Inside the closed gearbox of a radial drilling machine, a submerged pump gives 1 L/min of oil that has to be sprayed on the gears. The line starts in the pump's upright outlet, a 6 mm socket 10 mm deep whose mouth is the datum, and may end in a blind 6 mm hole, 10 mm deep, 350 mm behind and 20 mm lower; in the plane 76 mm to the right it must reach gear meshes at 24 mm back and 101 to 131 up, 99 back and 75 to 95 up, and 244 back and 26 to 96 up, an axle 172 back at just over 121 up, and the rim of a 170 mm wheel centred 62 back, at -1 to 23 up. A shift rod 107 mm back rises to 126 mm, the lid lies at 145 mm, and we build 40 gearboxes a year.

Five places need oil from one pump, so a single pipe arches over the gears and carries a drilled jet for each. I use copper tube of 6 x 1 mm, which bends easily to a radius of 18 mm, three times its diameter.

The level run has its middle at 137 mm. That leaves 8 mm over the raised shift rod and 5 mm under the lid. Four jets in it point to the right and dip by 10 to 35 degrees, each according to the height of its target. The fifth sits low in the rising leg, 17 mm above the outlet, and points at the large wheel's rim, which carries the oil into its mesh.

Each jet is 1.2 mm wide. Together they have 5 x 1.13 = 5.7 mm², less than half of the 12.6 mm² bore, so the last jet is not starved. The oil leaves at 16,700 mm³/s / 5.7 mm² = 2.9 m/s.

The far end stands 9 mm deep in the blind hole, which steadies it and serves as its cap.

The model, in CadQuery:

```python
"""Gear oil pipe. It arches over the gears from the pump to a blind hole in the shelf, with a jet for each mesh and one for the cluster's bearings.

Places count from the whole machine's zero, with x to the right, y to the back and z up; the mouth of the pump's outlet lies at (-76, -747, 1895).
"""

import math
import cadquery as cq

UP = (0, 0, 1)
SHELF_TOP = 1875
OIL_PUMP_H = 90
OIL_SUMP_Y = (-804, -714)
OIL_SUMP_FLOOR = 1805
OIL_PIPE_D, OIL_PIPE_WALL, OIL_PIPE_R, OIL_PIPE_SOCKET, OIL_PIPE_REACH, OIL_PIPE_Z, OIL_JET_D = 6, 1, 18, 10, 350, 2032, 1.2
SPINDLE_Y = -815
MODULE, INPUT_TEETH, CLUSTER_BIG, CLUSTER_SMALL, LAY_BIG, LAY_SMALL, BULL_TEETH = 2.5, 30, 58, 22, 66, 30, 74
LAY_Y = SPINDLE_Y + MODULE * (BULL_TEETH + LAY_SMALL) / 2
CLUSTER_Y = LAY_Y + MODULE * (LAY_BIG + CLUSTER_SMALL) / 2
MOTOR_Y = CLUSTER_Y + MODULE * (CLUSTER_BIG + INPUT_TEETH) / 2
LOW_GEAR_Z = (1894, 1918)


def mid(span):
    return sum(span) / 2


OIL_PUMP_AT = cq.Vector(-84, mid(OIL_SUMP_Y), OIL_SUMP_FLOOR)
OIL_OUTLET = cq.Vector(8, 12, OIL_PUMP_H)  # on the pump
OIL_PIPE_AT = OIL_PUMP_AT + OIL_OUTLET
OIL_PIPE_END = cq.Vector(OIL_PIPE_AT.x, OIL_PIPE_AT.y + OIL_PIPE_REACH, SHELF_TOP)
OIL_JETS = [(LAY_Y - MODULE * LAY_SMALL / 2, 15), (LAY_Y + MODULE * LAY_SMALL / 2, 35), (CLUSTER_Y, 10), (MOTOR_Y - MODULE * INPUT_TEETH / 2, 35)]  # y and dip: bull gear, high range, cluster's axle, input
LOW_JET = (LOW_GEAR_Z[1] - 6, 40)  # z and bearing: the lay wheel's teeth


def jet(point, across, way):
    """A drill for one jet, from the pipe's centre line out along way."""
    return cq.Workplane(cq.Plane(point, across, way)).circle(OIL_JET_D / 2).extrude(OIL_PIPE_D)


(x, y, z), end = OIL_PIPE_AT.toTuple(), OIL_PIPE_END
path = (
    cq.Workplane("YZ", origin=(x, 0, 0))
    .moveTo(y, z - OIL_PIPE_SOCKET)
    .lineTo(y, OIL_PIPE_Z - OIL_PIPE_R)
    .tangentArcPoint((OIL_PIPE_R, OIL_PIPE_R))
    .lineTo(end.y - OIL_PIPE_R, OIL_PIPE_Z)
    .tangentArcPoint((OIL_PIPE_R, -OIL_PIPE_R))
    .lineTo(end.y, end.z - OIL_PIPE_SOCKET + 1)
)
pipe = (
    cq.Workplane("XY", origin=(x, y, z - OIL_PIPE_SOCKET))
    .circle(OIL_PIPE_D / 2)
    .circle(OIL_PIPE_D / 2 - OIL_PIPE_WALL)
    .sweep(path)
)

bearing = math.radians(LOW_JET[1])
pipe = pipe.cut(jet((x, y, LOW_JET[0]), UP, (math.cos(bearing), math.sin(bearing), 0)))
for at, dip in OIL_JETS:
    dip = math.radians(dip)
    pipe = pipe.cut(jet((x, at, OIL_PIPE_Z), (0, 1, 0), (math.cos(dip), 0, -math.sin(dip))))

result = pipe
```
